The rear end of a small servo motor has to be closed over its brake and encoder.

- Datum: the housing's rear face, z pointing away from the motor.
- The housing is 54 mm square with 6 mm corner chamfers, bored to 49 mm and 72 mm long. Four 4.5 mm holes run through it at x and y = ±20.8 mm, to M4 threads in a flange 5 mm thick at its far end. Long screws through this part hold the motor together.
- Out of the bore stand the brake (48 mm across, to z = 3.5), the encoder (47 mm, to 5.5) and screw heads (within 46.5 mm, to 8).
- Two flat leads come out at the middle of the top side, at z = 2.9 and 5, under an electronics cover.
- Another motor faces this one: nothing beyond z = 12.
- Indoor dust, IP40. 600 a year.

A shallow lid with the housing's own outline does it, milled from aluminium 6061-T6 plate. It is 10 mm deep. A 49 mm cavity, 8.5 mm deep, clears the screw heads by 0.5 mm and leaves a 1.5 mm end wall.

The long screws set the counterbores. Sunk 6.5 mm, they leave 3.5 mm under the heads, so a stock 80 mm screw passes 3.5 + 72 mm and enters the far flange by 4.5 of its 5 mm. Between counterbore and cavity 1.2 mm of wall remains.

A slot 14 mm wide cuts the top wall from the joint face to 7 mm up, so both leads lie in it without being threaded through a hole. The cap can then go on after the leads are in place.

The outer edge is rounded by 3 mm. At the corners the counterbores nick this round over about the first millimetre, which does not reach the heads' seats.

The model, in build123d:

```python
"""Motor cap. Here z = 0 is its outer end face and z runs toward the motor; the joint face lies at z = 10, the top side at +Y."""

from build123d import *

CLEAR = {2.5: 2.9, 3: 3.4, 4: 4.5, 5: 5.5, 8: 9}
COUNTERBORE = {3: 6, 4: 7.4}
MOTOR_W = 54
MOTOR_CORNER = 6
MOTOR_CAP_L = 10
CAP_ROUND = 3
CHAMBER_D = 49
CAP_FLOOR = 1.5
TIE_PITCH, TIE_SUNK = 41.6, 6.5
LEAD_SLOT_W = 14
CAP_SLOT_AT = 3
LOW = (Align.CENTER, Align.CENTER, Align.MIN)
SIDES = (1, -1)
TIES = [(s * TIE_PITCH / 2, t * TIE_PITCH / 2) for s in SIDES for t in SIDES]


def motor_sketch():
    with BuildSketch() as square:
        Rectangle(MOTOR_W, MOTOR_W)
        chamfer(square.vertices(), MOTOR_CORNER)
    return square.sketch


def facing(x=0, y=0, z=0, way=(0, 0, 1)):
    """A place whose z points the given way, out of the face."""
    return Plane((x, y, z), z_dir=way).location


DOWN = (0, 0, -1)

with BuildPart() as cap:
    extrude(motor_sketch(), MOTOR_CAP_L)
    fillet(cap.faces().sort_by(Axis.Z)[0].edges(), CAP_ROUND)
    with Locations((0, 0, CAP_FLOOR)):
        Cylinder(CHAMBER_D / 2, MOTOR_CAP_L, align=LOW, mode=Mode.SUBTRACT)
    with Locations((0, 0, CAP_SLOT_AT)):
        Box(LEAD_SLOT_W, MOTOR_W, MOTOR_CAP_L, align=(Align.CENTER, Align.MIN, Align.MIN), mode=Mode.SUBTRACT)  # brake and encoder leads
    with Locations([facing(x, y, 0, DOWN) for x, y in TIES]):
        CounterBoreHole(CLEAR[4] / 2, COUNTERBORE[4] / 2, TIE_SUNK, MOTOR_CAP_L)

result = cap.part
```
